Each rigid air pad of a measuring machine pivots on a steel ball, and this screw backs the ball and sets the pad's height to within hundredths of a millimetre. Heights are from the face the pad runs on: the 10 mm ball's centre lies at 18.6, the holder is threaded M16 × 1 from 21 to as far as 49, and an 8 mm locknut sits on top of it. A rubber sleeve, of 11 mm bore before it is stretched on and reaching from 13 to 22, must grip the screw's end so that pad and ball don't fall off during assembly. The ball presses with up to 2.1 kN (estimated), the far end is open to a screwdriver, and 1,080 are needed a year.

The ball has to sit in one place without play and without denting its seat. It rests in a 118° cone, as a drill leaves it, on a circle of 2.6 mm radius. There 2.1 kN gives about 150 N per mm of line and a contact pressure near 1,000 MPa, too much for soft steel. So the screw is turned from 16MnCr5 and hardened and ground in the cup alone.

The cup is 10.1 wide and 4.3 deep before the cone, which guides the ball and leaves 3.5 mm of it standing out. A 3 mm hole at the cone's point gives the grinding tool room to run out.

The first 5 mm are turned down to 12 for the sleeve. With a length of 42 the screw ends at 59, which is 2 mm past the locknut on the thickest holder. That is the depth of the 3 mm wide driver slot, so the slot stays free.

The model, in CadQuery:

```python
"""Pad screw. z = 0 is the end with the cup, 17.1 above the face the pad runs on; z points away from the pad."""

import math
import cadquery as cq

LEAD_IN = 0.3
SEAT_D = 12
SEAT_VENT = 3
ADJUSTER_D = 16
ADJUSTER_L = 42
ADJUSTER_CHAMFER = 0.8
ADJUSTER_NOSE = 5
CUP_D, CUP_DEPTH, CUP_RELIEF, DRIVER_SLOT, DRIVER_DEPTH = 10.1, 4.3, 10, 3, 2
CUP_POINT = CUP_D / 2 / math.tan(math.radians(59))


def adjuster_outline(length):
    r, nose, edge = ADJUSTER_D / 2, SEAT_D / 2, ADJUSTER_CHAMFER
    return [(nose - LEAD_IN, 0), (nose, LEAD_IN), (nose, ADJUSTER_NOSE), (r - edge, ADJUSTER_NOSE), (r, ADJUSTER_NOSE + edge), (r, length - edge), (r - edge, length)]


def turned(outline):
    """All that lies between an outline of (radius, z) and the z axis."""
    ends = [(0, z) for r, z in (outline[-1], outline[0]) if r]
    return cq.Workplane("XZ").polyline(outline + ends).close().revolve(360, (0, 0), (0, 1))


cup = turned([(CUP_D / 2, 0), (CUP_D / 2, CUP_DEPTH), (0, CUP_DEPTH + CUP_POINT)])
vent = cq.Workplane("XY").circle(SEAT_VENT / 2).extrude(CUP_RELIEF)
driver_slot = (
    cq.Workplane("XY", origin=(0, 0, ADJUSTER_L - DRIVER_DEPTH))
    .rect(2 * ADJUSTER_D, DRIVER_SLOT)
    .extrude(2 * DRIVER_DEPTH)
)

screw = turned(adjuster_outline(ADJUSTER_L)).cut(cup).cut(vent).cut(driver_slot)

result = screw
```
